Needed: a support for the safety scanner that looks out of a warehouse cart's tail, standing on a steel cross beam. Datum: the beam's top face, at its forward edge on the centre line; x across, y to the tail, z up, in mm.

- Beam: flat from y = 0 to 40, M4 threads at x = ±54, y = 10.
- Scanner: 0.6 kg, 80 x 72 base centred at y = 36, underside at z = 22; M4 threads in its base at x = ±28, y = 38 and 62. Cables leave from both sides, 15 above the base.
- A 7 mm charging lead starts on the centre line at y = 76, z = 7, and must cross sideways beneath the scanner, near y = 50.
- The charging contacts' housing begins at y = 76.
- Shocks of 3 g from floor joints. Indoors, dusty.
- 200 a year.

The scanner weighs 6 N, or 18 N in a 3 g shock, so strength is no question. The part has to hold it level, 22 mm up, and leave a passage beneath.

A Z shape does both with two bends. The foot lies on the beam from its forward edge and takes two screws. The upright stands 24 mm back, and the shelf runs from there to y = 72, 4 mm short of the contacts' housing. Behind the upright the space under the shelf is open, so the charging lead crosses there; a block or a closed box would shut it off.

I use 2 mm mild steel, laser cut and folded, then powder coated. The part is 132 mm wide at the foot, and the shelf narrows to 76 mm at its tip. The scanner's four screws come up from below through plain 4.5 mm holes, so it can be fixed to the shelf on the bench and the pair set on the beam together.

The part in CadQuery (millimetres):

```python
"""Tail scanner bracket. Stands on the rear beam; the charge lead passes under its shelf.
Drawn from the cart's origin, on the floor midway between the drive wheels: the brief's datum is at (0, 202, 103) here."""

import cadquery as cq

FRAME = 2
CASTER_HIGH = 100
BEAM = 3
BEAM_TOP = CASTER_HIGH + BEAM
REAR_BEAM_NOTCH = (108, 202)  # clears the motors: half width, y
STAY_HALF = 66
SCANNER_LOW = 125
SCANNER_BODY = (80, 72, 34)
SCANNER_HOLES = (56, 24)
SCANNER_HOLES_Y = -14
STAY_SCREW_X = 54
TAIL_SCANNER_Y, TAIL_STAY_Y, TAIL_STAY_SCREW_Y = 238, 226, 212
CLEAR = {3: 3.4, 4: 4.5, 5: 5.5, 6: 6.6, 8: 9}
SIDES = (1, -1)

y, low, top, half, tip = TAIL_STAY_Y, BEAM_TOP + FRAME, SCANNER_LOW, STAY_HALF, TAIL_SCANNER_Y + SCANNER_BODY[1] / 2
inside, outside = FRAME, 2 * FRAME  # bend radii

# The folded sheet from the side: foot, upright, shelf
bracket = (
    cq.Workplane("YZ")
    .moveTo(REAR_BEAM_NOTCH[1], BEAM_TOP)
    .lineTo(y - inside, BEAM_TOP)
    .tangentArcPoint((y + FRAME, low + inside), relative=False)
    .lineTo(y + FRAME, top - outside)
    .tangentArcPoint((y + outside, top - FRAME), relative=False)
    .lineTo(tip, top - FRAME)
    .lineTo(tip, top)
    .lineTo(y + outside, top)
    .tangentArcPoint((y, top - outside), relative=False)
    .lineTo(y, low + inside)
    .tangentArcPoint((y - inside, low), relative=False)
    .lineTo(REAR_BEAM_NOTCH[1], low)
    .close()
    .extrude(half, both=True)
)

# Round corners on the foot, cut and rounded corners on the shelf
bracket = bracket.edges("|Z").edges("<Y").fillet(3)
bracket = bracket.edges("|Z").edges(">Y").chamfer(tip - (y + 20))
bracket = bracket.edges("|Z").edges(">Y").fillet(5)

stay_holes = (
    cq.Workplane("XY")
    .pushPoints([(s * STAY_SCREW_X, TAIL_STAY_SCREW_Y) for s in SIDES])
    .circle(CLEAR[4] / 2)
    .extrude(top + 1)
)
scanner_holes = (
    cq.Workplane("XY", origin=(0, TAIL_SCANNER_Y - SCANNER_HOLES_Y, 0))
    .rarray(*SCANNER_HOLES, 2, 2)
    .circle(CLEAR[4] / 2)
    .extrude(top + 1)
)

result = bracket.cut(stay_holes).cut(scanner_holes)
```
